Inside each rigid leg of a humanoid robot, one member carries torso, arms and head on the wheeled base. Datum: the middle of its lower end.

- It joins two level steel plates, 644 mm apart in height, and is welded to both. It leans 3.3° toward the other leg.
- Each plate has four M8 bolts at 66 x 46 mm, with 16 mm washers on the member's side.
- Leads of up to 5 mm run up inside. They enter near the foot from the side of the other leg, through a 25 mm snap bush, and leave through a 28 mm hole in the middle of the upper plate.
- The leg's covers are drawn against it, front and back, by one M5 screw each at 184 and 534 mm up.
- Load: someone pushing the robot over puts 43 N m on the foot, in any direction.
- 120 a year.

Bending from any side and leads inside both point to a closed square tube. I take S235, 40 x 40 x 2 mm: it welds easily and comes in bars.

The bolts limit the width. With their centres 33 mm from the middle and 8 mm of washer, a 40 mm tube leaves 5 mm for the weld.

The weakest place is the lead port, 25 mm wide and 45 mm above the foot. There a sideways push puts about 41 N m on roughly 2,000 mm³, or 20 MPa. Even with the peak at the hole's edge this is far below yield.

Both ends are sawn at 3.3°, so they lie flat on level plates; along its axis the tube is 645 mm long. Two 8.1 mm holes go through front and back for the covers' screws. They are larger than the screws so that each can take a sleeve, since the thin walls would cave in under the clamping.

The model, in OpenSCAD:

```openscad
// Leg column.

$fn = 96;
eps = 0.01;

LEG_LEAN = 3.3;
BRIDGE_Z = 150;
COLUMN = 40;
COLUMN_WALL = 2;
FLANGE = [88, 68, 6];
HIP_Z = 806;
COLUMN_Z = [BRIDGE_Z + FLANGE[2], HIP_Z - FLANGE[2]];
COLUMN_BUSH = [25, 22, 28, 0.4];  // the cables' snap bush: hole, bore, flange, barb
COLUMN_PORT = 45;  // its height over the foot
LEG_FORMERS = [340, 690];  // shin, thigh

COLUMN_L = (COLUMN_Z[1] - COLUMN_Z[0]) / cos(LEG_LEAN);
COLUMN_FOOT = COLUMN_Z[0] / cos(LEG_LEAN);  // along the leg's axis
COLUMN_SLEEVE = [6, 8];  // bore and outside of the sleeve that takes the squeeze of a cover screw

module rounded_square(size, r) {
    offset(r = r) square(size - 2 * r, center = true);
}

module tube() {
    translate([0, 0, -5])
        linear_extrude(COLUMN_L + 10)
            difference() {
                rounded_square(COLUMN, 2 * COLUMN_WALL);
                rounded_square(COLUMN - 2 * COLUMN_WALL, COLUMN_WALL);
            }
}

difference() {
    // both ends are mitred level
    intersection() {
        tube();
        rotate([0, LEG_LEAN, 0])
            translate([-COLUMN_L / 2, -COLUMN_L / 2, 0])
                cube([COLUMN_L, COLUMN_L, COLUMN_Z[1] - COLUMN_Z[0]]);
    }

    // cover screw sleeves, through both walls
    for (z = LEG_FORMERS)
        translate([0, 0, z - COLUMN_FOOT])
            rotate([90, 0, 0])
                cylinder(d = COLUMN_SLEEVE[1] + 0.1, h = COLUMN + 2 * eps, center = true);

    // cable port
    translate([-COLUMN / 2 - eps, 0, COLUMN_PORT])
        rotate([0, 90, 0])
            cylinder(d = COLUMN_BUSH[0], h = COLUMN_WALL + 1 + eps);
}
```
